- Lever-side half of a power clamp's head; houses the toggle. 800 a year; weld spatter.
- Datum (mm): x rearward from the piston rod, y from the seam (this half at −y), z up from the cylinder face.
- Other half: six M5 screws, 5 mm dowels at x/z 26/112 and −24/36.5.
- Arm shaft at x/z −28.5/100: bush 28 × 10, O-ring; 25 mm crank swings 120°. Arm legs pass at y −17.
- Lever shaft at −16.5/61.5: bush 12 × 10, O-ring; 38.5 mm crank, y −7.9 to −11.3.
- Links reach y −5; 19 mm roller reaches −15.1, on x 0, z 61.6 to 124.9. It presses 7.7 kN rearward on a dovetailed steel track.
- Stop pin 6.25, collar 9, above the rod; struck from above, it moves down 2 mm to release the toggle.
- Cylinder cover: oval 54.6 × 40.6, 9.3 deep; air hole at x/y −20/−4. M5 ties at ±21/−19.5.
- G1/8 supply from the side.
- Brackets: M6 and 6 mm dowels on 35 × 25; on the side also a key slot, 8 wide and 3 deep, at z 49.
- Sensor flange: M5 at y/z −18.5/6.5, rear.

The rooms for the mechanism open toward the seam, so the half is milled from 6061-T6 plate and anodised. At 800 a year this avoids casting patterns, and the seats would need milling anyway.

The rooms step outward with the mechanism: 2.8 mm deep for the arm's crank, 7.8 for the links, 11.7 for the lever's crank and 15.2 for the roller. The head is 16.5 mm thick there, which clears the arm leg by 0.5 mm and leaves a 1.3 mm skin outside the roller. Lower down it thickens to 25 mm, for bracket threads 9 mm deep.

Aluminium cannot take a roller's line contact, so a dovetail groove holds the steel track. Its flat back spreads 7.7 kN over about 20 × 15 mm, or 25 MPa on average.

The G1/8 port runs inward until it meets a 3 mm hole rising from the cover, so the air needs no pipe. Most pocket corners have a 3.4 mm radius to suit the cutter.

CAD program (build123d, mm):

```python
"""Lever shell."""

from math import acos, asin, atan2, cos, degrees, hypot, pi, radians, sin, sqrt, tan
from typing import NamedTuple
from build123d import *

BLOCK_FRONT, REAR, BLOCK_TOP, BODY_Y = -32, 36, 35, 25
BAND_FRONT, BAND_REAR, BAND_TOP, BAND_BEVEL = -29.5, 32, 75, (6.5, 4.5)
NOSE, TOP, HEAD_Y, NOSE_R, BACK_R = -47, 148.5, 16.5, 15, 30
CHIN, CHIN_R = 74, 13  # underside of the nose
FRONT_PAD, FRONT_PAD_Y, FRONT_PAD_TOP = -33, 22, 72  # the front mounting face is raised, so that its threads end short of the lever's bush
MOUNT_THREAD, MOUNT_HOLE, MOUNT_DOWEL = 9, 10.5, 8  # depths on all four faces; M6 screws enter 8 to 9 and take 10 N m
KEY_Z, KEY_W, KEY_DEPTH = 49, 8, 3
PATTERN_W, PATTERN_H, SIDE_X, END_Z = 35, 25, 1, 55  # mounting holes, and their middles on the sides and ends
PORT_AT, PORT_SPOT, PORT_SPOT_DEPTH = (-23, 26.5), 15, 0.5
G18, G18_PITCH = 9.728, 0.907  # ISO 228 G1/8
OPEN_SCREWS = [(23.5, 130), (-26.5, 15)]  # shell screws whose holes run through
BLIND_SCREWS = [(-37, 138.5), (-15, 141), (30.5, 88), (-31, 79)]
SCREW_SEAT, DOWEL_D, DOWEL_SLIP, DOWEL_DEPTH, DOWELS = 11, 5, 5.02, 8.5, [(26, 112), (-24, 36.5)]
SHAFT_X, SHAFT_Z = -28.5, 100
CRANK = 25
LINK = 24.2
PAST_CENTRE = 0.25
OPENING = 120
CRANK_EYE_R = 9.5
LEAD_IN = 0.4
BOSS_Y = 2.8
ROOM_Y = 7.8
GROOVE_Y = 15.2
HUB_R, BOSS_R, CRANK_ROOM, OVERRUN = 15, 16.3, 0.6, 2
JOURNAL, SHAFT_BUSH_D, SHAFT_BUSH_L, SHAFT_SEAL_D, SHAFT_SEAL_W = 25, 28, 10, 27.4, 1.9  # wrapped bush, ISO 3547
ROLLER_D = 19
GROOVE_X = 9.55
TRACK_Z, TRACK_L, TRACK_T, TRACK_TAIL = 119.5, 21, 6, 3.5
ROOM_FRONT, ROOM_TOP, ROOM_REAR, POCKET_R, SMALL_R = -37, 135, 29.3, 3.4, 2.2
STOP_Y = 5
RELEASE_D, RELEASE_COLLAR, RELEASE_COLLAR_T, RELEASE_SEAT, RELEASE_TRAVEL = 6.35, 9, 3, 142.5, 2
SHUT_ANGLE = degrees(asin((-SHAFT_X - sqrt(LINK**2 - PAST_CENTRE**2)) / CRANK))


def crank_pin(opened):
    angle = radians(SHUT_ANGLE + opened)
    return SHAFT_X + CRANK * sin(angle), SHAFT_Z + CRANK * cos(angle)


def cross_pin_z(opened):
    x, z = crank_pin(opened)
    return z - sqrt(LINK**2 - x**2)


CRANK_PIN_X, CRANK_PIN_Z = crank_pin(0)
PIN_Z = CRANK_PIN_Z + PAST_CENTRE
STROKE = PIN_Z - cross_pin_z(OPENING)
SEAM = 0.2  # the barrel bears on the cover, clear of the shells
BORE_L = 46
BORE_W = 32
TIE_X = 21
TIE_Y = 19.5
COVER_OFF, COVER_T, AIR_AT, AIR_D = 4.3, 9.5, (-20, -4), 3
COVER_TOP = COVER_T - SEAM
YOKE_X = 24.5
YOKE_PRONG = 4
LEVER_X, LEVER_Z = SIDE_X - PATTERN_W / 2, KEY_Z + PATTERN_H / 2
LEVER_CRANK = 38.5
LEVER_HUB_R = 6.5
LEVER_TIP_R = 5.5
LEVER_JOURNAL = 10
LEVER_BUSH_D = 12
LEVER_BUSH_L = 10
FAR_BUSH_D = 10
FAR_BUSH_L = 8
LEVER_POCKET_Y = 11.7
LEVER_SEAL_W = 1.9
DRIVER_D = 8
LEVER_SEAL_Y = LEVER_POCKET_Y + LEVER_BUSH_L + LEVER_SEAL_W
LEVER_HALF = degrees(asin(STROKE / 2 / LEVER_CRANK))
DRIVER_X, DRIVER_Z = LEVER_X + LEVER_CRANK * cos(radians(LEVER_HALF)), LEVER_Z + STROKE / 2
FLANGE_SCREWS = [(-18.5, 6.5), (5.7, 6.5)]
WINDOW_LOW = 10.5
WINDOW_TOP = 31
SLOT_Y = 11.5
RAIL_PLAY = 0.15
RAIL_X = 21.5
SLOT_TOP = 81.5
PITCH = {3: 0.5, 4: 0.7, 5: 0.8, 6: 1, 8: 1.25, G18: G18_PITCH}
PX = (1, 0, 0)
NX = (-1, 0, 0)
PZ = (0, 0, 1)


class Bore(NamedTuple):
    """A hole from its mouth: plain, reamed, or tapped to the depth of thread."""
    at: tuple
    along: tuple
    d: float
    depth: float
    thread: float = 0
    reamed: bool = False
    point: float = 140
    fine: float = 0

    @property
    def pitch(self):
        return self.fine or PITCH[self.d]

    @property
    def drill(self):
        return round(self.d - self.pitch, 1) if self.thread else round(self.d - 0.2, 1) if self.reamed else self.d

    @property
    def drilled(self):
        return self.depth + 0.6 * self.reamed

    def profile(self):
        steps = [(self.drill, 0)]
        if self.thread:
            steps = [(self.d, 0), (self.d, self.thread), (self.drill, self.thread)]
        if self.reamed:
            steps = [(self.d + 0.6, 0), (self.d, 0.3), (self.d, self.depth), (self.drill, self.depth)]
        return [*steps, (self.drill, self.drilled), (0, self.drilled + self.drill / 2 / tan(radians(self.point / 2)))]


def turned(outside, inside=(), about=Plane.XY):
    """A solid of revolution from (diameter, z) points, both lists running the same way."""
    inside = inside or [(0, outside[0][1]), (0, outside[-1][1])]
    points = list(dict.fromkeys((round(d / 2, 6), round(z, 6)) for d, z in [*outside, *reversed(inside)]))
    with BuildPart() as part:
        with BuildSketch(Plane(about.origin, x_dir=about.x_dir, z_dir=-about.y_dir)):
            Polygon(*points, align=None)
        revolve(axis=Axis(about.origin, about.z_dir))
    return part.part


def sink(bores):
    for bore in bores:
        add(turned(bore.profile(), about=Plane(bore.at, z_dir=bore.along)), mode=Mode.SUBTRACT)


def outline(*corners):
    """A polygon; a third number rounds that corner."""
    with BuildSketch() as sketch:
        Polygon(*(corner[:2] for corner in corners), align=None)
        for x, y, radius in (corner for corner in corners if len(corner) == 3):
            fillet(sketch.vertices().sort_by_distance((x, y, 0))[0], radius)
    return sketch.sketch


def belt(*wheels):
    """The outline that runs anticlockwise round circles (x, y, r); a negative radius is a hollow."""
    ring = list(zip(wheels, wheels[1:] + wheels[:1]))
    normals = [atan2(b[1] - a[1], b[0] - a[0]) - acos(max(-1, min(1, round((a[2] - b[2]) / hypot(b[0] - a[0], b[1] - a[1]), 9)))) for a, b in ring]
    on = lambda wheel, angle: (wheel[0] + wheel[2] * cos(angle), wheel[1] + wheel[2] * sin(angle))
    with BuildSketch() as sketch:
        with BuildLine():
            for (a, b), first, last in zip(ring, normals[-1:] + normals[:-1], normals):
                sweep = (last - first) % (2 * pi) - 2 * pi * (a[2] < 0)
                ThreePointArc(on(a, first), on(a, first + sweep / 2), on(a, last))
                if (Vector(on(a, last)) - Vector(on(b, last))).length > 1e-5:
                    Line(on(a, last), on(b, last))
        make_face()
    return sketch.sketch


def layer(sketch, y0, y1, mode=Mode.ADD):
    """Extrudes a side view (x, z) from y0 to y1."""
    extrude(Plane.XZ.offset(-y0) * sketch, amount=abs(y1 - y0), dir=(0, y1 - y0, 0), mode=mode)


def oval(offset=0.0):
    with BuildSketch() as sketch:
        SlotOverall(BORE_L + 2 * offset, BORE_W + 2 * offset)
    return sketch.sketch


TIES = [(sx * TIE_X, sy * TIE_Y) for sx in (-1, 1) for sy in (-1, 1)]


def track_outline(play=0.0):
    """A dovetail, from the middle of its running face."""
    front, back = TRACK_L / 2 - play, TRACK_L / 2 + TRACK_TAIL - play
    return outline((0, -front), (TRACK_T, -back, SMALL_R), (TRACK_T, back, SMALL_R), (0, front))


def crank_outline(opened=0.0, room=0.0):
    """From the arm shaft's axis."""
    return Rot(0, 0, -SHUT_ANGLE - opened) * belt((0, 0, HUB_R + room), (0, CRANK, CRANK_EYE_R + room))


def toggle_room(round_boss):
    """What the toggle sweeps: the crank's layer, or the links' layer round the bearing boss."""
    r, yoke_top, foot = POCKET_R, DRIVER_Z + DRIVER_D / 2 + YOKE_PRONG + 1, 2
    with BuildSketch() as sketch:
        add(outline((-12, foot, r), (24, foot, r), (24, WINDOW_LOW), (REAR + 4, WINDOW_LOW), (REAR + 4, WINDOW_TOP), (ROOM_REAR, WINDOW_TOP),
                    (ROOM_REAR, BAND_TOP - 4, r), (YOKE_X + 1.5, BAND_TOP), (YOKE_X + 1.5, yoke_top, r), (GROOVE_X, yoke_top, 3), (GROOVE_X, ROOM_TOP, r),
                    (ROOM_FRONT, ROOM_TOP, r), (ROOM_FRONT, 90), (-17, 79.2), (-17, 72), (LEVER_X - 9.2, 67, 6), (LEVER_X - 9.2, 56, 6), (-12, 47)))
        with Locations((SHAFT_X, SHAFT_Z)):
            Circle(BOSS_R, mode=Mode.SUBTRACT) if round_boss else add([crank_outline(opened, CRANK_ROOM) for opened in (0, OPENING + OVERRUN)])
        if round_boss:
            fillet([v for v in sketch.vertices() if abs(hypot(v.X - SHAFT_X, v.Y - SHAFT_Z) - BOSS_R) < 0.01 and v.X < SHAFT_X + 10], SMALL_R)
    return sketch.sketch


def shell_bores(side):
    inward, across = (0, -side, 0), (0, side, 0)
    face, row = side * BODY_Y, side * PATTERN_W / 2
    front, rear, low, high = SIDE_X - PATTERN_W / 2, SIDE_X + PATTERN_W / 2, KEY_Z - PATTERN_H / 2, KEY_Z + PATTERN_H / 2
    # Mounting faces: four M6 and two 6 H7 at each end, two M6 and two 6 H7 on the far side, two M6 and one 6 H7 on the lever side
    bores = [Bore((x, face, z), inward, 6, MOUNT_HOLE, thread=MOUNT_THREAD, point=180) for x, z in ((front, low), (rear, high))]
    bores += [Bore((rear, face, low), inward, 6, MOUNT_DOWEL, reamed=True)]
    for x, way in ((BAND_REAR, NX), (FRONT_PAD, PX)):
        bores += [Bore((x, row, z), way, 6, MOUNT_HOLE, thread=MOUNT_THREAD, point=180) for z in (END_Z - PATTERN_H / 2, END_Z + PATTERN_H / 2)]
        bores += [Bore((x, row, END_Z), way, 6, MOUNT_DOWEL, reamed=True)]
    bores += [Bore((REAR, y, z), NX, 5, 10.5, thread=9.2, point=180) for y, z in FLANGE_SCREWS if y * side > 0]
    bores += [Bore((x, y, 0), PZ, 5, 10.5, thread=9.2, point=180) for x, y in TIES if y * side > 0]
    if side < 0:
        bores += [Bore((x, 0, z), across, DOWEL_D - 0.01, DOWEL_DEPTH, reamed=True) for x, z in DOWELS]
        bores += [Bore((x, 0, z), across, 5, 12, thread=10.3) for x, z in BLIND_SCREWS]
        bores += [Bore((x, 0, z), across, 5, (BODY_Y if z < BAND_TOP else HEAD_Y) + 0.5, thread=10.3) for x, z in OPEN_SCREWS]
        bores += [Bore((PORT_AT[0], face, PORT_AT[1]), inward, PORT_SPOT, PORT_SPOT_DEPTH, point=180),
                  Bore((PORT_AT[0], face, PORT_AT[1]), inward, G18, 22.5, thread=9, point=180),  # port that opens the clamp
                  Bore((*AIR_AT, COVER_TOP), PZ, AIR_D, PORT_AT[1] - COVER_TOP)]
    else:
        for x, z in OPEN_SCREWS + BLIND_SCREWS:
            skin = BODY_Y if z < BAND_TOP else HEAD_Y
            bores += [Bore((x, skin, z), inward, 9, skin - SCREW_SEAT, point=180), Bore((x, 0, z), across, 5.5, SCREW_SEAT + 1)]
        bores += [Bore((DOWELS[0][0], 0, DOWELS[0][1]), across, DOWEL_SLIP, DOWEL_DEPTH, reamed=True),
                  Bore((front, face, high), inward, 6, 6.4, reamed=True, point=180),
                  Bore((NOSE, STOP_Y, CRANK_PIN_Z), PX, 4, ROOM_FRONT - NOSE + 2.6, thread=ROOM_FRONT - NOSE + 1.5)]
    return bores


BUSH_SEAT = BOSS_Y + LEAD_IN + SHAFT_BUSH_L
SHAFT_BORE = [(SHAFT_BUSH_D + 2 * LEAD_IN, BOSS_Y), (SHAFT_BUSH_D, BOSS_Y + LEAD_IN), (SHAFT_BUSH_D, BUSH_SEAT), (SHAFT_SEAL_D, BUSH_SEAT),
              (SHAFT_SEAL_D, BUSH_SEAT + SHAFT_SEAL_W), (JOURNAL + 0.4, BUSH_SEAT + SHAFT_SEAL_W), (JOURNAL + 0.4, HEAD_Y)]
LEVER_SEATS = {-1: (LEVER_BUSH_D, LEVER_POCKET_Y, LEVER_SEAL_Y), 1: (FAR_BUSH_D, ROOM_Y, ROOM_Y + FAR_BUSH_L + 0.3)}  # diameter, mouth and floor
BLOCK_OUTLINE = [(BLOCK_FRONT, BLOCK_TOP), (BLOCK_FRONT, 0), (REAR, 0), (REAR, BLOCK_TOP), (BAND_REAR, BLOCK_TOP), (BAND_REAR, BAND_TOP)]


def side_view():
    return outline((FRONT_PAD, BLOCK_TOP), *BLOCK_OUTLINE, (REAR, BAND_TOP), (REAR, TOP, BACK_R), (NOSE, TOP, NOSE_R), (NOSE, CHIN, CHIN_R), (FRONT_PAD, CHIN))


def dowel_slot():
    """In the far shell the second dowel stands in a slot that points at the first."""
    (x0, z0), (x1, z1) = DOWELS
    with BuildSketch() as sketch:
        with Locations((x1, z1)):
            SlotCenterToCenter(1, DOWEL_SLIP + 0.02, rotation=degrees(atan2(z0 - z1, x0 - x1)))
    return sketch.sketch


def shell_body(side):
    """A head half as milled, before it is drilled."""
    cut = Mode.SUBTRACT
    with BuildPart() as shell:
        layer(side_view(), 0, side * HEAD_Y)
        for front, top, y0, y1 in ((FRONT_PAD, FRONT_PAD_TOP, HEAD_Y, FRONT_PAD_Y), (BAND_FRONT, BAND_TOP - BAND_BEVEL[1], FRONT_PAD_Y, BODY_Y)):
            layer(outline((front, BLOCK_TOP), *BLOCK_OUTLINE, (BAND_FRONT + BAND_BEVEL[0], BAND_TOP), (front, top)), side * y0, side * y1)
        with Locations((0, side * BODY_Y, KEY_Z)):
            Box(2 * REAR, 2 * KEY_DEPTH, KEY_W, mode=cut)
        # Rooms for crank, links, roller and track
        layer(toggle_room(False), 0, side * BOSS_Y, cut)
        layer(toggle_room(True), 0, side * ROOM_Y, cut)
        groove_end = PIN_Z - STROKE - ROLLER_D / 2 - 1
        layer(outline(*((x, z, POCKET_R) for x, z in ((-GROOVE_X, groove_end), (GROOVE_X, groove_end), (GROOVE_X, ROOM_TOP), (-GROOVE_X, ROOM_TOP)))), 0, side * GROOVE_Y, cut)
        layer(Pos(GROOVE_X - 0.02, TRACK_Z) * track_outline(), 0, side * GROOVE_Y, cut)
        # Chamber for the release pin's collar
        half, low = RELEASE_COLLAR / 2 + SMALL_R + 0.3, RELEASE_SEAT - RELEASE_COLLAR_T - RELEASE_TRAVEL
        layer(outline(*((x, z, SMALL_R) for x, z in ((-half, low), (half, low), (half, RELEASE_SEAT), (-half, RELEASE_SEAT)))), 0, side * (RELEASE_COLLAR / 2 + 0.3), cut)
        if side < 0:
            # The lever crank's sweep
            tip = LEVER_TIP_R + 0.8
            layer(belt((LEVER_X, LEVER_Z, LEVER_HUB_R + 0.8), (DRIVER_X, DRIVER_Z - STROKE, tip), (LEVER_X, LEVER_Z, LEVER_CRANK + tip), (DRIVER_X, DRIVER_Z, tip)), 0, -LEVER_POCKET_Y, cut)
        else:
            # The slot that the cassette's rail closes, with a pocket for its tip
            front = RAIL_X - RAIL_PLAY
            layer(outline((front, WINDOW_LOW, SMALL_R), (REAR + 4, WINDOW_LOW), (REAR + 4, BAND_TOP), (BAND_REAR, BAND_TOP), (BAND_REAR, SLOT_TOP, SMALL_R),
                          (front, SLOT_TOP, SMALL_R)), 0, SLOT_Y, cut)
    return shell.part


side = -1

cut, across = Mode.SUBTRACT, (0, side, 0)
with BuildPart() as half:
    add(shell_body(side))
    add(turned(SHAFT_BORE, about=Plane((SHAFT_X, 0, SHAFT_Z), z_dir=across)), mode=cut)
    seat, mouth, floor = LEVER_SEATS[side]
    exit_hole = [(LEVER_JOURNAL + 0.3, floor), (LEVER_JOURNAL + 0.3, BODY_Y)] if side < 0 else []
    add(turned([(seat + 2 * LEAD_IN, mouth), (seat, mouth + LEAD_IN), (seat, floor), *exit_hole], about=Plane((LEVER_X, 0, LEVER_Z), z_dir=across)), mode=cut)
    add(turned([(RELEASE_D, ROOM_TOP - 1), (RELEASE_D, TOP + 1)]), mode=cut)
    extrude(oval(COVER_OFF + 0.05), amount=COVER_TOP, mode=cut)
    if side > 0:
        layer(dowel_slot(), 0, DOWEL_DEPTH, cut)
    sink(shell_bores(side))

result = half.part
```
